- Two of these join a lift's moving carriage to the chassis plate in front of it, which carries a patient's arm and leg supports.
- Heights are from the deck, with the lift down.
- A fixed cover reaches up to 394 and stands 8.2 in front of the carriage's face. The chassis hangs down in front of it, and fingers need 25 mm between moving and fixed parts, in every direction.
- Carriage: three countersunk holes for M8 at 446, 518 and 540.
- Chassis: three 9 mm holes at 430, 495 and 557, on the same vertical line; its top edge is at 571.
- Load on each: 500 N m tipping forward, and 870 N down.
- 80 a year.

The finger gap sets two sizes. The thickness must be at least 8.2 + 25 = 33.2, so it is 35. The lower end must stay above 394 + 25 = 419, so the piece starts at 421. It ends at 570, just under the chassis's edge, because length is what resists tipping.

Screws enter from both faces, in holes 22 deep in 35, so opposite threads overlap in depth. They pass because the nearest two are 16 apart, which leaves 8 mm of metal.

Tipping about the lower edge, the top chassis screw takes 500 N m × 136 / 24,050 mm² = 2.8 kN, well under an M8's preload. A width of 20 leaves 6 mm beside each thread.

It is a plain block of 6061, milled with 4 mm corners, drilled and tapped from both sides, and anodised.

The model, in OpenSCAD:

```openscad
// Chassis spacer.

$fn = 96;

DECK_Z = 479;
SPACER_W = 20;
SPACER_T = 35;
SPACER_ZS = [421, 570];
SPACER_SCREW_ZS = [446, 518, 540];  // chassis and spacers keep a finger's 25 from the fixed cover (ISO 13854)
CABINET_Z = 724;
CHASSIS_SCREW_ZS = [185, 250, 312];
SPACER_TAP_ZS = [for (z = CHASSIS_SCREW_ZS) z + CABINET_Z - DECK_Z];
CORNER_R = 4;
HOLE_D = 8;
HOLE_DEPTH = 22;
eps = 0.01;


module oblong(us, vs, r) {
    offset(r = r) offset(delta = -r)
        translate([us[0], vs[0]])
            square([us[1] - us[0], vs[1] - vs[0]]);
}


module hole(d, depth) {
    translate([0, 0, -eps])
        cylinder(d = d, h = depth + eps);
}


module chassis_spacer() {  // the fixed cover passes between chassis and carriage
    difference() {
        rotate([90, 0, 0])
            linear_extrude(SPACER_T)
                oblong([-SPACER_W / 2, SPACER_W / 2], SPACER_ZS, CORNER_R);

        for (z = SPACER_SCREW_ZS)
            translate([0, 0, z])
                rotate([90, 0, 0])
                    hole(HOLE_D, HOLE_DEPTH);

        for (z = SPACER_TAP_ZS)
            translate([0, -SPACER_T, z])
                rotate([-90, 0, 0])
                    hole(HOLE_D, HOLE_DEPTH);
    }
}


chassis_spacer();
```
